The rear wheels of a ballasted trolley stand close together on a steered fork. This is the fork's upright. Datum: the rear axle's centre line.

- The axle is 25 mm in diameter and passes straight across the upright.
- A crown block, which holds the steering pin, sits on the upper end at +120 mm.
- A closing foot, 8 mm thick, carries two M8 × 30 screws that press up on the axle. Their heads end up 2.5 mm below the foot.
- Two brake plates, 20 mm apart inside and 5 mm thick, meet the rear face between −10 and +114 mm.
- The tyres' inner faces are 116 mm apart.
- Loads: 1.8 kN down, and 0.7 kN of brake drag at the ground, 160 mm below the axle.
- 150 a year, wet and muddy.

A closed square tube suits a part with something welded to nearly every side. At 50 × 50 × 4 mm it leaves 33 mm to each tyre, and its flat rear face takes both brake plates.

Brake drag bends it most at the crown: 0.7 kN × 0.28 m is about 0.2 kN·m. Over 9.5 cm³ that makes some 21 MPa. S355 leaves room for kerbs, which hit far harder.

The axle's 25 mm hole goes through both side walls and leaves 12.5 mm of width on either side. The screws' length puts the foot's upper face 32 mm below the axle, so the tube is 152 mm long. It is sawn square at both ends, drilled once and welded to its neighbours. The whole fork is then zinc plated.

The model, in build123d:

```python
"""Fork tube, standing on z = 0; the axle's centre line lies at z = 32. wheel_r and fork_z are heights above the ground."""

from math import cos, radians, sin
from build123d import *

Y = Vector(0, 1, 0)
wheel_r = 160
fork_tube = (50, 50, 4)
fork_z = (128, 280)
rear_axle_d = 25


def drilled(blank, holes):
    """Cross holes (z, diameter, way) right through a piece that stands along z; a fourth number drills from the axis out, one wall only."""
    with BuildPart() as piece:
        add(blank)
        for z, d, way, *start in holes:
            with BuildSketch(Plane((0, 0, z), z_dir=way).offset(start[0] if start else -100)):
                Circle(d / 2)
            extrude(amount=200, mode=Mode.SUBTRACT)
    return piece.part


def box_section(width, depth, wall, corner=None):
    return width, depth, wall, corner or 2 * wall


section = fork_tube
length = fork_z[1] - fork_z[0]
holes = [(wheel_r - fork_z[0], rear_axle_d, Y)]
mitres = (0, 0)

with BuildPart() as piece:
    with BuildSketch(Plane.XY.offset(-section[0])):
        if len(section) > 2:
            width, depth, wall, corner = box_section(*section)
            RectangleRounded(width, depth, corner)
            RectangleRounded(width - 2 * wall, depth - 2 * wall, corner - wall, mode=Mode.SUBTRACT)
        else:
            Circle(section[0] / 2)
            Circle(section[0] / 2 - section[1], mode=Mode.SUBTRACT)
    extrude(amount=length + 2 * section[0])
    for z, mitre, keep in zip((0, length), mitres, (Keep.TOP, Keep.BOTTOM)):
        split(bisect_by=Plane((0, 0, z), z_dir=(-sin(radians(mitre)), 0, cos(radians(mitre)))), keep=keep)

result = drilled(piece.part, holes)
```
